In a 460 V servo motor this piece keeps the copper off the iron inside one stator slot. The slot is lined before a needle winds the coils, and the varnish later bonds everything.

- The stack is 51.1 mm long.
- Half of the slot's wall, as distance from the motor's axis and offset from the slot's centre line: floor (40.38, 0) with radius 6; corner (38.60, 6.62), radius 0.6; corner (27.98, 3.77), radius 1; lip (26.87, 1.25). The other half mirrors it.
- The mouth between the lips stays open for the needle.
- After winding, a wedge of 0.5 mm film closes the mouth from inside. It lies on the liner, reaches 3.3 mm to either side of the slot's centre line, and runs 3 mm past the stack at both ends.
- At both ends of the stack, wire and iron must be 3 mm apart along any surface.
- The winding may reach about 140 °C.
- Every tenth of a millimetre here is lost to copper.
- 60,000 a year.

The liner must be thin, tough and stable beside a 140 °C winding. PPSU softens only above 200 °C and comes as film on a reel, so rollers crease it to the slot's profile and a knife cuts it to length. No mould is needed for a wall this thin.

One strip, 0.25 mm thick, follows the whole wall from lip to lip. It covers the undersides of the tooth tips too, where the innermost turns would otherwise meet bare steel, and it stops at the lips to leave the mouth clear.

The length is 57.1 mm: the 51.1 mm stack plus 3 mm standing out at each end, which gives the surface distance asked for over the ends. Along the lips the strip's bare edge could leave as little as its own 0.25 mm, so there the distance rests on the wedge: 0.5 mm down the wedge's edge, 2.35 mm beneath it and 0.25 mm round the liner's edge make 3.1 mm. The bends take the slot's own radii, so the film lies flat on the iron and passes heat into it.

The model, in CadQuery:

```python
"""Slot liner."""

from math import cos, hypot, radians, sin, sqrt
import cadquery as cq

stator_bore = 52
slots, sheet_t, sheets = 12, 0.35, 146
slot_angle = 360 / slots
stack = sheets * sheet_t
tooth_w, tooth_from, tooth_to, slot_mouth, tip_t = 7.2, 28, 39, 2.5, 0.9
liner_t = 0.25
cuff = 3


def polar(r, angle):
    return r * cos(radians(angle)), r * sin(radians(angle))


def swung(x, y, angle):
    c, s = polar(1, angle)
    return x * c - y * s, x * s + y * c


def with_lower(upper):
    return [(x, -y, *rest) for x, y, *rest in reversed(upper) if y] + upper


def left_normal(a, b):
    dx, dy = b[0] - a[0], b[1] - a[1]
    return -dy / hypot(dx, dy), dx / hypot(dx, dy)


def offset_left(points, amount):
    normals = [left_normal(a, b) for a, b in zip(points, points[1:])]
    moved = []
    for (x, y), (ax, ay), (bx, by) in zip(points, normals[:1] + normals, normals + normals[-1:]):
        s = amount / (1 + ax * bx + ay * by)
        moved.append((x + s * (ax + bx), y + s * (ay + by)))
    return moved


mouth_x = sqrt(stator_bore ** 2 - slot_mouth ** 2) / 2
slot_lip = (mouth_x + tip_t, slot_mouth / 2)
slot_root = swung(tooth_from, -tooth_w / 2, slot_angle / 2)
slot_wall = with_lower([(tooth_to / cos(radians(slot_angle / 2)), 0, 6), (*swung(tooth_to, -tooth_w / 2, slot_angle / 2), 0.6),
                        (*slot_root, 1), slot_lip])
wall = slot_wall
thickness = liner_t
over = cuff

length = stack + 2 * over
outer = [corner[:2] for corner in wall]
inner = offset_left(outer, thickness)

film = cq.Workplane("XY").polyline(outer + inner[::-1]).close().extrude(length)

# the bends keep one wall thickness: the inner radius is smaller by the film
for (x, y, radius), (inner_x, inner_y) in zip(wall[1:-1], inner[1:-1]):
    film = (
        film.edges("|Z").edges(cq.selectors.NearestToPointSelector((x, y, length / 2))).fillet(radius)
        .edges("|Z").edges(cq.selectors.NearestToPointSelector((inner_x, inner_y, length / 2))).fillet(radius - thickness)
    )

result = film
```
